Floor of a spraying drone's hub; 300 a year. Datum: hub axis, x toward the tail. Six arms at 30, 90 ... 330 degrees; "arm" positions are along the arm, then to its left.
- Arm clamps, 41 mm high, stand between this and a second plate. M4 bolts from above end here: arm (92 and 137, ±23).
- Each arm bends the hub with 99 N m.
- M3 threads for cover, arm (159, 13), and hose tees, arm (81, -11), from below; circuit board, radius 64 at 60, 120, 240 and 300 degrees, and lead clip (116, 0), from above.
- Leg sockets below, M4 screws from above: (±54, ±103), (±78, ±103), (±66, ±93).
- 16 mm cable holes: (-122, ±12), (34, 114).
- A 12 mm membrane at the centre lets the hub breathe.
- The cover's wall stands 172.7 mm out at the arms and 149.7 mm between them. A 4 mm sponge strip seals the gap.
- Spray mist, dust.

The plate is the lower flange of the hub. With plates of 1.9 mm, 42.9 mm apart at mid-thickness, 99 N m becomes a pull of 2.3 kN in its plane. Even if all of it crossed a lobe's 56 mm end, less two 5.4 mm holes, 86 mm2 would carry it at 27 MPa. Aluminium 6061-T6 takes that easily.

It is flat, so it is laser-cut and anodised. The threads are self-clinching nuts and standoffs, because 1.9 mm holds too few turns of its own. Their holes, 5.4 mm for M4 and 4.2 mm for M3, are drilled to size in a jig. The leg screws pass through 4.5 mm holes.

The outline follows the cover: 170 mm out at the arms and 147 mm between them. That leaves 2.7 mm, which squeezes the 4 mm strip by about a third. A 4 mm hole at the centre breathes through the membrane.

The model, in build123d:

```python
"""Lower plate."""

import math
from build123d import *

ARM_Z = 511
ARM_ANGLES = (30, 90, 150, 210, 270, 330)
PLATE = 1.9
CLEAR = {3: 3.4, 4: 4.5, 5: 5.5, 6: 6.6, 8: 8.4}
CLINCH = {3: (4.2, 6.3, 1.5), 4: (5.4, 7.9, 2)}  # self-clinching nuts and standoffs: hole, body, height
CLINCH_D = CLINCH[3][0]
HUB_FACE = 176
HUB_SIDE = 153
LOBE_W = 66
LOBE_FLARE = 12
HUB_CORNER = 7
PLATE_INSET = 6
WINDOW_R = 116
CLAMP_H = 41
CLAMP_RS = (92, 137)
CLAMP_BOLT_Y = 23
PLATE_Z = CLAMP_H / 2 + PLATE
SHELL_BOSS = (159, 13)
BOARD_POST_R = 64
POST_ANGLES = (60, 120, 240, 300)
DRAIN_D = 4
GROMMET_SPOTS, PLUG_WAY_D = ((-122, -12), (-122, 12), (34, 114)), 16  # pump, radar and flow meter; their plugs pass the holes, and split grommets close them
TEE_R = 70
TEE_EYE = (11, 11)
SKID_Y = 315
SKID_Z = 12.5
LEG_X = 66
LEG_SPLAY = 24
SOCKET_SCREWS = ((-12, 0), (12, 0), (0, -10))


def sin(a): return math.sin(math.radians(a))


def cos(a): return math.cos(math.radians(a))


def tan(a): return math.tan(math.radians(a))


def polar(r, a): return r * cos(a), r * sin(a)


def up_leg(z): return (z - SKID_Z) / cos(LEG_SPLAY)


LEG_TOP = up_leg(ARM_Z - PLATE_Z)
SPOKES = [Rot(0, 0, a) for a in ARM_ANGLES]
SIDES = [Rot(0, 0, a) * Pos(0, SKID_Y, SKID_Z) * Rot(LEG_SPLAY, 0, 0) for a in (0, 180)]
LEGS = [side * Pos(x, 0, 0) for side in SIDES for x in (-LEG_X, LEG_X)]
SOCKET_TOPS = [leg * Pos(0, 0, LEG_TOP) * Rot(-LEG_SPLAY, 0, 0) for leg in LEGS]
CLAMP_BOLTS = [spoke * Pos(r, y, 0) for spoke in SPOKES for r in CLAMP_RS for y in (-CLAMP_BOLT_Y, CLAMP_BOLT_Y)]
SHELL_SCREWS = [spoke * Pos(*SHELL_BOSS) for spoke in SPOKES]
TEE_SCREWS = [spoke * Pos(TEE_R + TEE_EYE[0], -TEE_EYE[1]) for spoke in SPOKES]
BOARD_POSTS = [Pos(*polar(BOARD_POST_R, a)) for a in POST_ANGLES]
CLIP_POST = Pos(WINDOW_R, 0)
LOWER_CLINCHES = SHELL_SCREWS + TEE_SCREWS + BOARD_POSTS + [CLIP_POST]


def outline(points, plane=Plane.XY, radius=0):
    """A polygon on a plane, its corners rounded."""
    with BuildSketch(plane) as sketch:
        Polygon(*points, align=None)
        if radius:
            fillet(sketch.vertices(), radius)
    return sketch.sketch


def six_round(corners, z, radius):
    """An outline with the given corners on the left of each arm, and their mirror images on its right."""
    points = [(spoke * Pos(x, y)).position for spoke in SPOKES for x, y in [(x, -y) for x, y in corners[::-1]] + corners]
    return outline([(p.X, p.Y) for p in points], Plane.XY.offset(z), radius)


def hub_outline(inset, z=0, corner=HUB_CORNER):
    face, half = HUB_FACE - inset, LOBE_W / 2 - inset * tan(45 - LOBE_FLARE / 2)
    flank = (face * cos(30) + half * sin(30) - HUB_SIDE + inset) / cos(30 + LOBE_FLARE)
    return six_round([(face, half), (face - flank * cos(LOBE_FLARE), half + flank * sin(LOBE_FLARE))], z, corner)


def lower_plate_outline():
    with BuildSketch() as sketch:
        add(hub_outline(PLATE_INSET))
        with Locations([Pos(p.position.X, p.position.Y) for top in SOCKET_TOPS for p in (top * Pos(*at) for at in SOCKET_SCREWS)]):
            Circle(CLEAR[4] / 2, mode=Mode.SUBTRACT)
        with Locations(*GROMMET_SPOTS):
            Circle(PLUG_WAY_D / 2, mode=Mode.SUBTRACT)
        Circle(DRAIN_D / 2, mode=Mode.SUBTRACT)
    return sketch.sketch


def hub_plate(sketch, clinches):
    with BuildPart() as plate:
        extrude(sketch, PLATE, dir=(0, 0, 1))
        with Locations(clinches):
            Hole(CLINCH_D / 2)
    return plate.part


with BuildPart() as plate:
    add(hub_plate(lower_plate_outline(), LOWER_CLINCHES))
    with Locations(CLAMP_BOLTS):
        Hole(CLINCH[4][0] / 2)

result = plate.part
```
